Nine slanting rollers of a 60 mm right-hand mecanum wheel are held between two halves, and this is the outboard one, 8,000 a year. From the wheel's centre, z outward, the rollers' 2 x 30 mm steel pins lie 24.1 mm from the axis, 40° apart and at 45° to it (the one at +x leans to +y going outward), with rollers 11.8 mm across, 9.1 at their ends, and cores 24.6 mm long; the inner half meets this one at z = −4, its 10.6 mm hub stops on it at z = 2.3, and it has five screw holes at radius 14.2, the first at +x, for 2.2 x 9.5 screws from inboard, and a 2.6 mm locating hole at −x. A 29.2 mm cap rests at z = 6, with notches 1.7 mm deep over the screw places and a 2.5 mm screw through its middle; one roller may carry 25.5 N, the wheel 0.078 N·m, and the floor is at radius 30.

The pins slant in nine directions, yet the mould should open in one. I therefore shape every pocket to open along the wheel's axis, and mould the half in ABS without slides.

Each pin end is pressed 2.7 mm into a 1.98 mm bore with a crush rib. A 1.7 mm throat lets the bore's steel strip out, 0.14 mm of undercut a side, but the pin can't follow. Pins and rollers then stand by themselves until the inner half is on. As the wheel turns, the floor's load runs to the roller's end, where one pin end takes nearly all of it. Behind the lead-in 2.4 mm of the bore bears, and even with the whole load its mean pressure is low for ABS: 25.5 N / (2 x 2.4) = 5.3 MPa.

The lobes around the pins end 0.8 mm short of the floor, and are cored from behind to keep their roots thin. Five 4.4 mm bosses take the screws in 1.8 mm pilots; they rise through the floor to z = 7.5 and so key the cap. A 2.4 mm dowel clocks the halves, and a 10.8 mm pilot centres the hub.

The part in build123d (millimetres):

```python
"""Outer half right."""

from functools import cache
from math import atan2, cos, degrees, radians, sin, tan
from build123d import *

WHEEL_D = 60
WHEEL_W = 27
DRAFT, LEAST_DRAFT = 1, 0.6  # degrees: on moulded walls, and in bores and seats
ROLLERS, ROLLER_ANGLE = 9, 45
ROLLER_D, ROLLER_END_D = 11.8, 9.1
ROLLER_L = 24
ROLLER_R = (WHEEL_D - ROLLER_D) / 2  # wheel's axis to roller's axis; the rollers' joint outline is the wheel's circle
CORE_L = 24.6
PIN_D = 2
LOBE_SPAN = CORE_L + 0.4  # between the two lobes that carry a roller
ROLLER_GAP = 0.7  # between a tread and the ring
PIN_PRESS, PIN_THROAT, PIN_SUNK = 0.02, 1.7, 2.7  # pressed lightly to the floor of a keyhole bore in the outer half; the inner half keeps it there
PIN_RIB, PIN_RIB_RAMP = 0.12, 0.6  # a crush rib in that bore's roof takes up the moulding's scatter
PIN_PLAY = 0.1
PARTING_Z = 8.8  # widest line of ring and lobes
RING_R, DISH_R, CREST_EDGE = 23.8, 17.75, 0.8
RING_SHOULDER, RING_CROWN = (19, 13), (13, 15.3)  # r, z on the ring's domed side
LOBE_AT, LOBE_LONG, LOBE_ROUND, LOBE_LEAN, LOBE_BLEND = (21.3, 10.3), 6.5, 4.3, -22, 3  # tips drawn in to run 0.8 above the floor
CORING_END, CORING_W, CORING_LEAN, CORING_TOP = (20.7, 12.1), 2.4, 19, 10.9  # pocket under each lobe's root
OUTER_CORING_L, INNER_CORING_L = 7.2, 5.4
OUTER_HOLLOW = [(16.6, 10.4), (18, 11.6), (21.4, 10)]  # r, z of the roof of the ring's hollows, a wall under the skin
WALL = 1.5
JOINT_Z = 4  # the halves meet so far inboard of the middle
SEAT_R, SEAT_TOP, SEAT_FLOOR = 14.7, 11, 4  # recess for the cap
DRUM_R = SEAT_R + WALL  # under the rollers
CAP_BOSS_D, CAP_Z = 9.5, 6
FRAME_SCREWS = 5
FRAME_SCREW_R = 14.2
BOSS_D = 4.4
BOSS_TOP = 7.5
BOSS_PILOT = 1.8
HUB_D = 10.6
PILOT_L = 2
DOWEL_D, DOWEL_BOSS_D = 2.4, 3.4  # clocks the halves, between two screws
SLIP, LEAD_IN, ROOT_R = 0.2, 0.3, 0.5  # play on the diameter of moulded seats, their chamfers, and inside corners
HUB_SCREW_HOLE = 2.8
ROLLER_PLANE = Plane((ROLLER_R, 0, 0), x_dir=(1, 0, 0), z_dir=(0, sin(radians(ROLLER_ANGLE)), cos(radians(ROLLER_ANGLE))))


def lean(height, angle=DRAFT):
    """How far a drafted wall of that height stands back."""
    return height * tan(radians(angle))


def polar(r, angle):
    return Vector(r * cos(radians(angle)), r * sin(radians(angle)))


def bearing(a, b):
    return degrees(atan2(b.Y - a.Y, b.X - a.X))


def turned(*points):
    """A closed outline (r, z), ready to be revolved about z."""
    with BuildSketch(Plane.XZ) as outline:
        Polygon(*points, align=None)
    return outline.sketch


def post(d, start, end, draft=DRAFT):
    """A drafted round on the z axis that is d across at start and narrows toward end."""
    with BuildPart() as round_:
        revolve(turned((0, start), (d / 2, start), (d / 2 - lean(abs(end - start), draft), end), (0, end)), Axis.Z)
    return round_.part


def crush_rib(height, length, ramp, draft=0):
    """A ridge on the face x = 0, which runs along z and ramps down at its far end."""
    sunk = height / 2
    with BuildPart() as rib:
        for z, crest in ((0, height), (length - ramp, height), (length, -sunk / 2)):
            with BuildSketch(Plane((-lean(z, draft), 0, z))):
                Polygon((-sunk, -crest - sunk), (crest, 0), (-sunk, crest + sunk), align=None)
        loft(ruled=True)
    return rib.part


@cache
def lobed_ring():
    """The skin of a right-hand wheel half: a domed ring with a rounded lobe at the end of each roller."""
    with BuildPart() as lobe:
        add(Rot(-30, 0, 0) * Rot(0, 115, 0) * Solid.make_sphere(1))
        scale(by=(LOBE_LONG, LOBE_ROUND, LOBE_ROUND))
    above = [RING_CROWN, RING_SHOULDER]
    below = [(r, 2 * PARTING_Z - z) for r, z in reversed(above)]
    with BuildPart() as ring:
        with BuildSketch(Plane.XZ.rotated((0, 0, 3))):
            with BuildLine():
                Spline(*above, (RING_R, PARTING_Z), *below)
                Polyline(above[0], (0, above[0][1]), (0, below[-1][1]), below[-1])
            make_face()
        revolve(axis=Axis.Z)
        with PolarLocations(0, ROLLERS):
            add(Pos(*LOBE_AT, PARTING_Z) * Rot(0, 0, LOBE_LEAN) * lobe.part)
        fillet(ring.edges(Select.NEW), LOBE_BLEND)
    return ring.part


def trough(radius, along, depth):
    """A U round a roller's axis, open toward the wheel's middle plane."""
    flare = 3 * DRAFT
    side = polar(radius, -flare)
    with BuildSketch(ROLLER_PLANE.offset(along)) as section:
        with BuildLine():
            ThreePointArc((-side.X, side.Y), (0, -radius), side)
            Polyline(side, (side.X + lean(depth, flare), depth), (-side.X - lean(depth, flare), depth), (-side.X, side.Y))
        make_face()
    return section.sketch


@cache
def roller_room():
    """Room for half a roller, which opens along the wheel's axis."""
    sag = (ROLLER_D - ROLLER_END_D) / 2
    with BuildPart() as room:
        loft([trough(ROLLER_D / 2 + ROLLER_GAP - sag * (2 * s / ROLLER_L) ** 2, s, 0.7 * ROLLER_D) for s in (-ROLLER_L / 6, ROLLER_L / 6, LOBE_SPAN / 2)])
    return room.part


def pin_bore():
    """The outer half's blind bore along a roller's axis. It grips the pin, so the roller stands by itself.
    Its steel is carried by a blade along the wheel's axis, and strips out through that blade's throat, which the pin can't pass."""
    face, r = LOBE_SPAN / 2, (PIN_D - PIN_PRESS) / 2
    floor = face + PIN_SUNK
    corner = ROLLER_PLANE.from_local_coords((0, r + PIN_PLAY / 2, floor))
    roof = Plane(ROLLER_PLANE.from_local_coords((0, -r, floor)), x_dir=ROLLER_PLANE.y_dir, z_dir=-ROLLER_PLANE.z_dir)
    with BuildPart() as blade:
        with BuildSketch(ROLLER_PLANE.offset(floor)):
            neck, depth = PIN_THROAT / 2, ROLLER_D / 2
            Polygon((-neck, 0), (neck, 0), (neck + lean(depth), depth), (-neck - lean(depth), depth), align=None)
        extrude(amount=-PIN_SUNK - LEAD_IN)
        split(bisect_by=Plane(corner, z_dir=(0, -1, -lean(1))))
    with BuildPart() as bore:
        add(ROLLER_PLANE * revolve(turned((0, face - LEAD_IN), (r + 2 * LEAD_IN, face - LEAD_IN), (r, face + LEAD_IN), (r, floor), (0, floor)), Axis.Z, mode=Mode.PRIVATE))
        add(blade.part)
        add(roof * crush_rib(PIN_RIB, PIN_SUNK - LEAD_IN, PIN_RIB_RAMP), mode=Mode.SUBTRACT)
    return bore.part


def coring(length):
    """The pocket that keeps a lobe's root thin."""
    with BuildPart() as pocket:
        with BuildSketch(Plane.XY.offset(CORING_TOP)):
            with Locations(Vector(CORING_END) - polar(length / 2, CORING_LEAN)):
                SlotOverall(length, CORING_W, rotation=CORING_LEAN)
        extrude(amount=-CORING_TOP, taper=-DRAFT)
    return pocket.part


def ring_hollow(roof):
    """The ring's hollow between two lobes. It leaves a rib on each side of a lobe's pocket."""
    pitch, top = 360 / ROLLERS, WHEEL_W / 2
    (inside, low), (outside, _) = roof[0], roof[-1]
    root = Vector(CORING_END) - polar(INNER_CORING_L, CORING_LEAN)
    with BuildPart() as ribs:
        with BuildSketch(Plane(root, x_dir=polar(1, CORING_LEAN + 90), z_dir=polar(1, CORING_LEAN))):
            wide = CORING_W / 2 + WALL
            Polygon((lean(top) - wide, 0), (wide - lean(top), 0), (wide, top), (-wide, top), align=None)
        extrude(amount=OUTER_CORING_L, both=True)
    with BuildPart() as hollow:
        with BuildSketch(Plane.XZ.rotated((0, 0, bearing(Vector(), root) - pitch))) as section:
            Polygon((inside - lean(low - WALL), WALL), *roof, (outside + lean(low - WALL), WALL), align=None)
            chamfer(section.vertices().sort_by(Axis.Y)[2:], ROOT_R)
        revolve(axis=Axis.Z, revolution_arc=pitch)
        with Locations(Rot(0, 0, 0), Rot(0, 0, -pitch)):
            add(ribs.part, mode=Mode.SUBTRACT)
    return hollow.part


def outer_pockets():
    return [coring(OUTER_CORING_L), ring_hollow(OUTER_HOLLOW), pin_bore()]


@cache
def wheel_side():
    """What the two halves of a wheel share: the lobed ring with room for the rollers."""
    with BuildPart() as side:
        add(lobed_ring())
        with PolarLocations(0, ROLLERS):
            add(roller_room(), mode=Mode.SUBTRACT)
    return side.part


def dish(*floor):
    """The hollow in a wheel's side, from the axis along these points (r, z) to the rounded crest."""
    top = WHEEL_W / 2
    with BuildSketch(Plane.XZ) as section:
        Polygon(*floor, (DISH_R, top), (RING_R, top), (RING_R, top + WALL + 1), (0, top + WALL + 1), align=None)
        fillet(section.vertices().sort_by_distance((DISH_R, top))[0], CREST_EDGE)
        fillet(section.vertices().sort_by_distance(floor[1])[0], ROOT_R)
    return section.sketch


def outer_dish():
    return dish((0, SEAT_FLOOR), (SEAT_R, SEAT_FLOOR), (SEAT_R + lean(SEAT_TOP - SEAT_FLOOR), SEAT_TOP))


@cache
def make_outer_half_right():
    under = SEAT_FLOOR - WALL
    pilot_r = (HUB_D + SLIP) / 2
    with BuildPart() as half:
        add(wheel_side())
        for pocket in outer_pockets():
            with PolarLocations(0, ROLLERS):
                add(pocket, mode=Mode.SUBTRACT)
        # Drum and floor
        revolve(turned((0, under), (SEAT_R, under), (SEAT_R + lean(under + JOINT_Z), -JOINT_Z), (DRUM_R, -JOINT_Z),
                       (DRUM_R + lean(JOINT_Z + PARTING_Z), PARTING_Z), (0, PARTING_Z)), Axis.Z)
        revolve(outer_dish(), Axis.Z, mode=Mode.SUBTRACT)
        # Seat for the cap, and the pilot for the inner half's hub
        with BuildSketch(Plane.XY.offset(SEAT_FLOOR)):
            Circle(CAP_BOSS_D / 2)
        extrude(amount=CAP_Z - SEAT_FLOOR, taper=2 * DRAFT)
        revolve(turned((pilot_r, under), (pilot_r, under - PILOT_L + LEAD_IN), (pilot_r + LEAD_IN, under - PILOT_L),
                       (pilot_r + WALL * 0.7, under - PILOT_L), (pilot_r + WALL * 0.8, under)), Axis.Z)
        add(post(HUB_SCREW_HOLE, CAP_Z, 0, -DRAFT), mode=Mode.SUBTRACT)
        # Screw bosses, whose tops key the cap, and the dowel
        with PolarLocations(FRAME_SCREW_R, FRAME_SCREWS):
            add(post(BOSS_D, under, -JOINT_Z))
            add(post(BOSS_D, SEAT_FLOOR, BOSS_TOP))
            add(post(BOSS_PILOT, -JOINT_Z, BOSS_TOP - WALL, LEAST_DRAFT), mode=Mode.SUBTRACT)
        with Locations((-FRAME_SCREW_R, 0)):
            add(post(DOWEL_BOSS_D, under, -JOINT_Z))
            add(post(DOWEL_D, -JOINT_Z, -JOINT_Z - WALL))
        chamfer(half.faces().sort_by(Axis.Z)[0].edges(), LEAD_IN)
    return half.part


result = make_outer_half_right()
```
